- Carries the drive-side bearing of a small roller pump and locates the pump on its motor.
- Datum: rotor axis x = y = 0; z = 0 on the steel plate the pump stands on, positive to the front.
- Behind: a 25 mm hole in that plate (3 mm thick), then the motor adapter's 24 mm bore.
- In them turns the motor's coupling, 20 mm across up to z = -9.5, then a 14 mm nose up to z = -2.5; it drives the pump's 8 mm shaft.
- Two M4 screw tips stand out 2 mm at (±31, 12.5).
- Bearing 8 x 19 x 6, from z = 1.2 to 7.2; 95 N radial, downward.
- In front of it turns a disc of 37 mm, its face at z = 12.
- Two steel rods at (±31, -12.5), 6 mm wide in x and 6.94 high, must reach the steel plate and not turn.
- A 6 x 6 bar lies at the right: inner face x = 35.5, centre y = -1.
- Guard pins of 5 mm at (-14, -23) and (8, -24), reaching back to z = 9.
- Tube cassettes begin at z = 12.25. Room: x = -52 to 44, y = -52 to 48.
- Splashes of buffer and methanol. 60 a year.

Loads are small: 95 N on a 19 x 6 mm seat is 0.8 MPa. Acetal bears that, resists the splashes and mills quickly, so I make the plate of it, 12 mm thick without its spigot, worked from both sides and then notched for the bar.

From the front, a 39 mm recess, 4.8 deep, gives the disc 1 mm all round. Behind it the bearing seat is bored to 18.94, a 0.06 mm press fit, with a 1.2 mm lip as its stop. A 23.94 mm spigot, 5 long, passes the steel plate and enters the adapter by 2 mm, which centres pump on motor.

The rods go right through slots of 6.06 x 7 mm. Their flats key them, and they bear on steel, so no screw preload squeezes the plastic.

Blind seats 3.5 mm deep take the guard's pins. Pockets 3 mm deep clear the screw tips. An M2 thread in the notch holds the bar, which ties this plate to the pump's front.

The part in CadQuery (millimetres):

```python
"""Rear end plate."""

import cadquery as cq

END_T, END_HALF, END_SHOULDER, END_CROWN = 12, 41.5, 20.5, 24
END_LOWER = [(END_HALF, -6), (38, -17.5), (18, -17.5), (12.5, -43), (-35, -43), (-END_HALF, -21)]
BEARING_OD = 19
BEARING_W = 6
SHAFT_EYE, BEARING_LIP = 16.5, 1.2
SPIGOT_D, SPIGOT_L = 24, 5
ROD_X, ROD_Y = 31, -12.5
ROD_D = 7
ROD_FLATS = 6
BAR, BAR_Y = 6, -1
DISC_ROOM = 39
PLASTIC_PRESS = 0.06
RUN = 0.06
BEARING_SEAT, LEAD_IN = BEARING_OD - PLASTIC_PRESS, 0.5
ADAPTER_SCREWS, TIP_ROOM = [(s * ROD_X, -ROD_Y) for s in (-1, 1)], (5, 3)  # they keep the motor on the plate when the head is off
CUTTER_R = 1.6
GUARD_PINS = [(-14, -23), (8, -24)]
GUARD_PIN_D = 5
GUARD_SEAT = 3.5  # blind seats of its pins, with 0.5 to spare for the pins' length tolerance

RODS = [(-ROD_X, ROD_Y), (ROD_X, ROD_Y)]
DISC_DEPTH = END_T - BEARING_LIP - BEARING_W

# The inner face is Z = 0
plate = (
    cq.Workplane("XY")
    .moveTo(-END_HALF, END_SHOULDER)
    .threePointArc((0, END_CROWN), (END_HALF, END_SHOULDER))
    .polyline(END_LOWER, includeCurrent=True)
    .close()
    .extrude(-END_T)
)
plate = plate.edges("|Z and (not >X)").fillet(3.5)
plate = plate.edges("|Z and >XY").fillet(5)

# centres the head in the motor adapter
spigot = (
    cq.Workplane("XY", origin=(0, 0, -END_T))
    .circle((SPIGOT_D - RUN) / 2)
    .extrude(-SPIGOT_L)
    .faces("<Z")
    .edges()
    .chamfer(LEAD_IN)
)

plate = (
    plate.union(spigot)
    .faces(">Z").workplane(origin=(0, 0, 0))
    .hole(DISC_ROOM, DISC_DEPTH)
    .faces(">Z").workplane(origin=(0, 0, 0), offset=-DISC_DEPTH)
    .cskHole(BEARING_SEAT, BEARING_SEAT + 2 * LEAD_IN, 90, BEARING_W)
    .faces(">Z").workplane(origin=(0, 0, 0))
    .hole(SHAFT_EYE, END_T + SPIGOT_L)
    .faces(">Z").workplane(origin=(0, 0, 0))
    .pushPoints(GUARD_PINS)
    .hole(GUARD_PIN_D, GUARD_SEAT)
)

plate = plate.cut(cq.Workplane("XY").box(2 * BAR, BAR + RUN, 2 * END_T).translate((END_HALF, BAR_Y, 0)))

# M2 for the latch bar
plate = plate.cut(cq.Workplane("YZ", origin=(END_HALF - BAR, BAR_Y, -END_T / 2)).circle(1).extrude(-9))

# the tie rods pass right through, keyed by their flats
for x, y in RODS:
    rod = (
        cq.Workplane("XY", origin=(x, y, 0))
        .rect(ROD_FLATS + RUN, ROD_D)
        .extrude(-END_T)
        .edges("|Z")
        .fillet(CUTTER_R)
    )
    plate = plate.cut(rod)

reach = ROD_D / 2 + LEAD_IN
plate = (
    plate.faces(">Z")
    .edges()
    .filter(lambda e: abs(abs(e.Center().x) - ROD_X) < reach and abs(e.Center().y - ROD_Y) < reach)
    .chamfer(LEAD_IN)
)

# room for the tips of the adapter's screws
tips = (
    cq.Workplane("XY", origin=(0, 0, -END_T))
    .pushPoints(ADAPTER_SCREWS)
    .circle(TIP_ROOM[0] / 2)
    .extrude(TIP_ROOM[1])
)

result = plate.cut(tips)
```
